Clamp four cables side by side under a rail cart's frame, so that a drawer's movement on one side never pulls on the runs beyond. They press up against the flat underside of a steel bar, 120 long and 30 wide, and cross it at right angles.

From the bar's middle, the cables lie at +30 and +10 (both 12 thick, the two poles of a 36 V motor), at -10 (9 thick) and at -30 (10 thick). The bar has M6 threads, 12 deep, at +50 and -50. All four have rubber sheaths.

Expect a tug of 100 N, vibration, dust and up to 40 °C. The cables must come out again for repairs. 60 needed each year.

One block with a groove for each cable holds all four with two screws. I make it of phenolic laminate, because the two motor poles lie next to each other and a chafed sheath must not find metal in the wall between them. The steel bar still touches both: if both sheaths chafe through on that side, the poles short through it. So look at the sheaths there whenever the block is off, and replace a worn cable. The block is sawn from laminate bar, and the grooves are milled dry.

Each groove is as wide as its cable and 0.5 shallower than it is thick. So the block closes on the bar and squeezes every sheath by the same 0.5, whatever its size. It can't be overtightened onto a cable.

The block covers the bar, 120 x 30. It is 22 thick, which leaves 10.5 under the deepest groove. At least 8 of material stands between neighbouring grooves. The two 6.6 holes at ±50 lie outside the cables. With a 1.6 washer, an M6 x 30 screw enters the bar by 6.4.

CAD program (FreeCAD, mm):

```python
"""Cross cleat."""

import FreeCAD as App
import Part
from FreeCAD import Vector

CLEAR = {3: 3.4, 4: 4.5, 5: 5.5, 6: 6.6, 8: 9, 10: 11, 12: 13.5, 16: 17.5, 20: 22}
PENDANT_D = 10
GLANDS = [(-205, 20, 12), (-167, 20, 12), (-129, 20, 9), (-91, 20, PENDANT_D), (-55, 16, 6)]
CLEAT_W = 30
CLEAT_T = 22
CLEAT_SCREW = 6
CLEAT_GRIP = 0.5
CROSS_CLEAT_L = 120
CROSS_CLEAT_SCREWS = (-50, 50)
CROSS_CLEAT_PITCH = 20
CROSS_CLEATED = [((1.5 - k) * CROSS_CLEAT_PITCH, d) for k, (_, _, d) in enumerate(GLANDS[:-1])]
length = CROSS_CLEAT_L
cables = CROSS_CLEATED
screws = CROSS_CLEAT_SCREWS

cleat = Part.makeBox(length, CLEAT_W, CLEAT_T, Vector(-length / 2, -CLEAT_W / 2, -CLEAT_T))

for x, d in cables:
    r = d / 2
    h = r - CLEAT_GRIP
    y = -CLEAT_W
    a = Vector(x - r, y, h)
    b = Vector(x - r, y, -h)
    c = Vector(x + r, y, -h)
    e = Vector(x + r, y, h)
    slot = Part.Wire([
        Part.LineSegment(a, b).toShape(),
        Part.Arc(b, Vector(x, y, -h - r), c).toShape(),
        Part.LineSegment(c, e).toShape(),
        Part.LineSegment(e, a).toShape(),
    ])
    cleat = cleat.cut(Part.Face(slot).extrude(Vector(0, 2 * CLEAT_W, 0)))

for x in screws:
    cleat = cleat.cut(Part.makeCylinder(CLEAR[CLEAT_SCREW] / 2, 2 * CLEAT_T, Vector(x, 0, -1.5 * CLEAT_T)))

result = cleat
Part.show(result)
```
